- Holds up the tip of a hinged beam that carries a drone's sling load; drawn back, it lets the beam fall.
- Datum: front face of the bolt's bush, which has a 12 mm bore and is 25 mm long.
- The beam's end is 2 mm in front of that face. Its flat underside, 8 mm wide, lies on top of the bolt with 390 N.
- When the beam is swung shut by hand, its sloping tip must push the bolt back.
- The actuator's rod has an M6 stud 12 mm long. Its shoulder stands level with the bush's rear face when shut, and it draws back 10 mm.
- Rain and grit, often without grease.
- 50 a year, one per aircraft.

The stroke decides how far the bolt may reach under the beam. I let it catch 6 mm, so a 10 mm stroke clears the tip by 4 mm. From there to the rod's shoulder makes 33 mm of length.

Bending is slight, but a flat beam on a round bolt touches along a line. After the nose's chamfer that line is 4.5 mm long, and 390 N on it presses with roughly 730 MPa. Soft steel would wear a groove there and the bolt would stick. I therefore turn it from 420 stainless, harden it and grind it to 11.95 mm, which slides in the 12 mm bush.

The 1.5 mm chamfer on the nose helps the beam's slope to push the bolt back. The rear end has an M6 thread 15 mm deep, so the 12 mm stud goes in fully and the shoulder seats.

The part in CadQuery (millimetres):

```python
"""Release bolt. z = 0 is its nose."""

import cadquery as cq

PITCH = {3: 0.5, 4: 0.7, 5: 0.8, 6: 1, 8: 1.25, 10: 1.5, 22: 1, 32: 1.5}
LEAD_IN = 0.5
SLIP = 0.05
BOLT_D = 12
BOLT_NOSE = 1.5
BOLT_LENGTH = 33
BOLT_THREAD = 15


def tapped(points, size, depth):
    """Blind tapped holes at the current points, drilled two pitches deeper than the thread."""
    return points.cboreHole(size - PITCH[size], size, depth, depth + 2 * PITCH[size])


radius = (BOLT_D - SLIP) / 2
part = (
    cq.Workplane("XY")
    .circle(radius)
    .extrude(BOLT_LENGTH)
    .faces("<Z")
    .edges()
    .chamfer(BOLT_NOSE)
    .faces(">Z")
    .edges()
    .chamfer(LEAD_IN)
)
part = tapped(part.faces(">Z").workplane(), 6, BOLT_THREAD)

result = part
```
